Under a robot mower, a screwed cover closes the battery bay. This seal keeps hose jets (IPX6) and wet grass out. Dimensions are from the middle of the bay's opening.

- Opening: 34 x 152 mm, corner radius 3 mm.
- The cover has a low lip, 34.6 x 152.6 mm outside and 1.1 mm high, that can hold the seal during fitting.
- With the screws tight, cover and body stand 1.4 mm apart, set by solid stops.
- Those stops stand beside the long sides; the nearest face is 22.8 mm from the middle line. The cover ends 83 mm from the middle at its short sides, and its corners are rounded to 18 mm.
- Owners open the cover to change the battery, so the seal must come off with it and seal again.
- 20,000 a year.

The stops fix the gap at 1.4 mm, so the seal's thickness sets its squeeze. Foam 2 mm thick is pressed by 30 %: enough to follow a moulded face that is not quite flat, yet soft enough for screws in plastic.

It is one closed frame, because a strip would leave a joint for the jet to find. The inside matches the opening, 34 x 152 mm, which is 0.3 mm a side smaller than the cover's lip. The frame is stretched round the lip and stays on the cover when it is taken off.

The web is 4.5 mm wide all round. That makes the frame 43 mm across before it is stretched. On the lip its edge lies at about 21.8 mm, 1 mm clear of the nearest stop, so no foam is caught under one. The frame is cut from sheet on a steel-rule die, a cheap tool for a flat shape.

The part in build123d (millimetres):

```python
"""Battery gasket."""

import math
from build123d import *

DRAFT = 1
GASKET_THICK = 2
BAY_SIZE = (34, 152)
BAY_GASKET = 4.5


def lean(height, angle=DRAFT):
    return abs(height) * math.tan(math.radians(angle))


def grown(corners, grow):
    """The corners (u, v, radius) of an outline, moved outward by grow."""
    points = [Vector(c[0], c[1]) for c in corners]
    turn = math.copysign(1, sum(a.cross(b).Z for a, b in zip(points, points[1:] + points[:1])))
    moved = []
    for k, corner in enumerate(corners):
        before, after = (points[k] - points[k - 1]).normalized(), (points[(k + 1) % len(points)] - points[k]).normalized()
        at = points[k] + (before + after).cross(Vector(0, 0, turn)) * (grow / (1 + before.dot(after)))
        moved.append((at.X, at.Y, max(corner[2] + math.copysign(1, before.cross(after).Z * turn) * grow, 0.4) if len(corner) > 2 and corner[2] else 0))
    return moved


def rounded(corners, grow=0.0):
    """A closed outline through corners (u, v, radius), moved outward by grow."""
    corners = grown(corners, grow)
    points, runs = [Vector(u, v) for u, v, _ in corners], []
    for k, (at, (_, _, radius)) in enumerate(zip(points, corners)):
        before, after = (at - points[k - 1]).normalized(), (points[(k + 1) % len(points)] - at).normalized()
        half = math.acos(min(before.dot(after), 1)) / 2
        reach = radius * math.tan(half)
        runs.append([at - before * reach, at + (after - before).normalized() * (radius / math.cos(half) - radius), at + after * reach] if radius else [at])
    edges = []
    for run, following in zip(runs, runs[1:] + runs[:1]):
        edges += [Edge.make_three_point_arc(*run)] if len(run) == 3 else []
        edges.append(Edge.make_line(run[-1], following[0]))
    return Wire(edges)


def oblong(x, y, length, width, radius=0):
    return [(x + u * length / 2, y + v * width / 2, radius) for u, v in ((-1, -1), (1, -1), (1, 1), (-1, 1))]


def prism(corners, z0, z1, grow=0.0, draft=0.0):
    """An outline, grown by so much at z0, that narrows toward z1 by the draft angle."""
    start = rounded(corners, grow).moved(Pos(0, 0, z0))
    if not draft:
        return Solid.extrude(Face(start), (0, 0, z1 - z0))
    return Solid.make_loft([start, rounded(corners, grow - lean(z1 - z0, draft)).moved(Pos(0, 0, z1))], ruled=True)


def flat_frame(outer, inner, thick):
    with BuildPart() as frame:
        add(prism(outer, 0, thick))
        add(prism(inner, 0, thick), mode=Mode.SUBTRACT)
    return frame.part


def frame_outlines(opening, web):
    inner = oblong(0, 0, *opening, 3)
    return grown(inner, web), inner


result = flat_frame(*frame_outlines(BAY_SIZE, BAY_GASKET), GASKET_THICK)
```
